- Gives a robotic mower's drive wheel its grip on lawns, including wet slopes of 30 %.
- Goes on a finished PP-GF30 wheel. With z outward from the middle of the tread, the rim runs from z -24 to 21.5. It is 168 across at its edges and 168.8 at z 0.
- Outside diameter 200, since the axle must ride 100 above the ground; 48 wide.
- Torque 3 N m rated and 6 peak, so 30 to 60 N at the ground, in both directions. Up to 80 N of weight on one wheel.
- It must never slip or peel on the rim, must not clog easily, and should roll quietly on paving.
- Mud, sun, fertiliser, frost.
- 40,000 a year.

A separate rubber tyre would need glue or a deep rim to take 60 N at the tread. I injection mould TPE directly over the wheel instead, in a grade that bonds to polypropylene. It also shrinks onto the rim, and the 0.4 mm crown keys it sideways.

A base layer about 5 mm thick covers the rim and runs on past its outer edge to the full 48 mm width. From it rise two rows of 24 cleats, 11 mm high. They taper from about 7 mm at the root to 3 at the tip, so they dig in and shed mud. The mould opens along the axle, so they also narrow by 0.8° a side toward their outer ends, to leave it easily.

The rows are staggered by half a pitch. A cleat therefore meets the ground every 13 mm of travel, which rolls more smoothly than 24 full-width bars.

A ridge 5 mm high runs round the middle and joins the inner ends of all the cleats, so they bend less under drive. The mould parts along it.

The model, in FreeCAD:

```python
"""Tyre. Moulded over the wheel, with two staggered rows of cleats."""

import math
import FreeCAD as App
import Part
from FreeCAD import Vector

UP = Vector(0, 0, 1)
SKIN = 2.5
WHEEL_R = 100
WHEEL_W = 48
TREAD_R = 89
RIM_R = 84
CLEATS = 24


def outline(corners, z=0.0, grow=0.0):
    """A wire at height z with counterclockwise corners (u, v) or (u, v, radius), its edges moved outward by grow."""
    points = [Vector(c[0], c[1], z) for c in corners]
    turns = []
    for k, corner in enumerate(corners):
        a = (points[k] - points[k - 1]).normalize()
        b = (points[(k + 1) % len(points)] - points[k]).normalize()
        at = points[k] + (a + b).cross(UP) * (grow / (1 + a.dot(b)))
        r = corner[2] + grow if len(corner) > 2 else 0
        half = math.acos(a.dot(b)) / 2
        turns.append((at - a * (r * math.tan(half)),
                      at + (b - a).normalize() * (r * (1 / math.cos(half) - 1)),
                      at + b * (r * math.tan(half))))
    edges = []
    for p, q in zip(turns, turns[1:] + turns[:1]):
        if (p[0] - p[2]).Length > 1e-6:
            edges.append(Part.Arc(*p).toShape())
        edges.append(Part.LineSegment(p[2], q[0]).toShape())
    return Part.Wire(edges)


def drafted(corners, z0, z1, draft=1.0):
    """The outline at height z0, drawn up to z1 and narrowing on the way."""
    inset = (z1 - z0) * math.tan(math.radians(draft))
    return Part.makeLoft([outline(corners, z0), outline(corners, z1, -inset)], True, True)


def turned(corners):
    """A section (r, z) turned about z."""
    points = [Vector(r, 0, z) for r, z in corners]
    return Part.Face(Part.makePolygon(points + points[:1])).revolve(Vector(0, 0, 0), UP, 360)


def around(shape, count, start=0.0):
    return [shape.rotated(Vector(0, 0, 0), UP, start + k * 360 / count) for k in range(count)]


def rim_line():
    """Outside of the wheel's rim, crowned so that the tyre is keyed on it."""
    return [(RIM_R, -WHEEL_W / 2), (RIM_R + 0.4, 0), (RIM_R, WHEEL_W / 2 - SKIN)]


half = WHEEL_W / 2
cleat = drafted([(TREAD_R - 2, -3.6), (WHEEL_R, -1.5, 0.9), (WHEEL_R, 1.5, 0.9), (TREAD_R - 2, 3.6)], 0, half - 0.5, 0.8)

# Two half rings, each with its seam under a cleat
upper = turned([*rim_line()[1:], (RIM_R, half), (TREAD_R - 0.4, half), (TREAD_R, 1.4), (TREAD_R + 4.8, 1), (TREAD_R + 5, 0)])
lower = turned([*rim_line()[:2], (TREAD_R + 5, 0), (TREAD_R + 4.8, -1), (TREAD_R, -1.4), (TREAD_R - 0.4, -half)])
lower = lower.rotated(Vector(0, 0, 0), UP, 180 / CLEATS)

cleats = around(cleat, CLEATS) + around(cleat.mirror(Vector(0, 0, 0), UP), CLEATS, 180 / CLEATS)
tyre = upper.multiFuse([lower] + cleats).removeSplitter()

result = tyre
Part.show(result)
```
